A small CNC mill's cutting head is built on two horizontal plates, one above the other, sliding on two vertical rods. This is the lower one, and it takes the head's drive and the spindle motor. Datum: lift screw; x forwards, y sideways.

- Ball bushes from below at (0, ±30): body 21 mm, flange 32 mm square, four M4 screws on a 32 mm circle, on the diagonals.
- Lead nut from below at the datum: barrel 10.2 mm, four M3 screws on a 16 mm circle, along x and y. It pushes with 100 N.
- Motor standing on top at (43.5, 0): 42 mm can, 17.5 mm boss 4.5 mm long, M4 threads at y = ±14.5 and 4 mm deep. The upper plate alone centres it. Its 16 mm chuck holder is already fitted and goes in from above.
- Spacers to the upper plate, for M5 screws, at (43.5, ±37) and (23, ±37).
- Carriage column: face at x = −19.
- Cutting force: 30 N sideways, 72.5 mm below the motor's face.
- 1,500 a year.

Cutting force enters here as a moment of 30 x 72.5 = 2,175 N mm, so the motor needs a flat, stiff seat close to the bushes. I mill the plate from 10 mm 6061-T6 and anodise it.

The outline follows its loads. A rectangle 92 mm wide holds bushes and spacers, and a round nose of 28.5 mm radius carries the motor's face. The back edge at x = −16 is level with the bush flanges and 3 mm clear of the column. Inside corners of 4.5 mm suit the cutter.

The motor's hole is 20 mm. It clears the boss by 1.25 mm all round and lets the chuck holder drop through. Its two screw holes are 4.5 mm, also loose, so that this plate holds the motor down without fighting the upper plate over its position.

The bushes' seats are bored together to match the rods. Their M4 threads and the nut's M3 threads are cut in the plate, so no loose nuts are needed.

CAD program (FreeCAD, mm):

```python
"""Lower spindle plate."""

import math

import FreeCAD as App
import Part
from FreeCAD import Vector

PLATE = 10
M3 = 3
M4 = 4
M4_CLEAR = 4.5
M5_CLEAR = 5.5
SMALL_CORNER = 1.5
INSIDE_CORNER = 4.5
LIFT_RODS = 60
SPINDLE_OFFSET = 43.5
NOSE_R = 28.5
SHOULDER = 51
SHOULDER_CORNER = 7
POST_SPAN = 74
SLEEVE_OFFSET = 23
BUSH_D = 21
BUSH_FLANGE = 32
BUSH_CIRCLE = 32
NUT_D = 10.2
NUT_CIRCLE = 16
SPINDLE_HOLES = 29
BOSS_HOLE = 20


def bolt_circle(d, start=0):
    angles = [math.radians(start + 90 * i) for i in range(4)]
    return [(d / 2 * math.cos(a), d / 2 * math.sin(a)) for a in angles]


BUSH_BOLTS = bolt_circle(BUSH_CIRCLE, 45)
NUT_BOLTS = bolt_circle(NUT_CIRCLE)


def pair(x, span, y=0):
    return [(x, y - span / 2), (x, y + span / 2)]


POSTS, SLEEVES = pair(SPINDLE_OFFSET, POST_SPAN), pair(SLEEVE_OFFSET, POST_SPAN)


def holes(body, points, d):
    return body.cut([Part.makeCylinder(d / 2, PLATE, Vector(x, y, 0)) for x, y in points])


def bush_seats(body, axes):
    body = holes(body, axes, BUSH_D)
    return holes(body, [(x + dx, y + dy) for x, y in axes for dx, dy in BUSH_BOLTS], M4)


def nut_seat(body):
    body = holes(body, [(0, 0)], NUT_D + 0.2)
    return holes(body, NUT_BOLTS, M3)


def upright_edges(body, x, reach):
    """Vertical edges at x, no further than reach from the X axis."""
    found = []
    for edge in body.Edges:
        middle = edge.CenterOfMass
        upright = abs(edge.tangentAt(edge.FirstParameter).z) > 0.999
        if upright and abs(middle.x - x) < 0.01 and abs(middle.y) < reach:
            found.append(edge)
    return found


def spindle_plate():
    nose = Part.makeCylinder(NOSE_R, PLATE, Vector(SPINDLE_OFFSET, 0, 0))
    # turn the seam of the cylinder into the plate
    nose.rotate(Vector(SPINDLE_OFFSET, 0, 0), Vector(0, 0, 1), 180)
    width = LIFT_RODS + BUSH_FLANGE
    body = Part.makeBox(
        SHOULDER + BUSH_FLANGE / 2, width, PLATE, Vector(-BUSH_FLANGE / 2, -width / 2, 0)
    )
    body = body.makeFillet(SHOULDER_CORNER, upright_edges(body, SHOULDER, width))
    body = body.makeFillet(SMALL_CORNER, upright_edges(body, -BUSH_FLANGE / 2, width))
    body = body.fuse(nose).removeSplitter()
    # inside corners where the nose meets the shoulder
    body = body.makeFillet(INSIDE_CORNER, upright_edges(body, SHOULDER, NOSE_R))
    body = bush_seats(body, pair(0, LIFT_RODS))
    return holes(body, POSTS, M5_CLEAR)


plate = spindle_plate()
plate = holes(plate, [(SPINDLE_OFFSET, 0)], BOSS_HOLE)  # clears the 775 motor's boss, and lets the chuck pass
plate = holes(plate, pair(SPINDLE_OFFSET, SPINDLE_HOLES), M4_CLEAR)
plate = holes(plate, SLEEVES, M5_CLEAR)
plate = nut_seat(plate)

result = plate
Part.show(result)
```
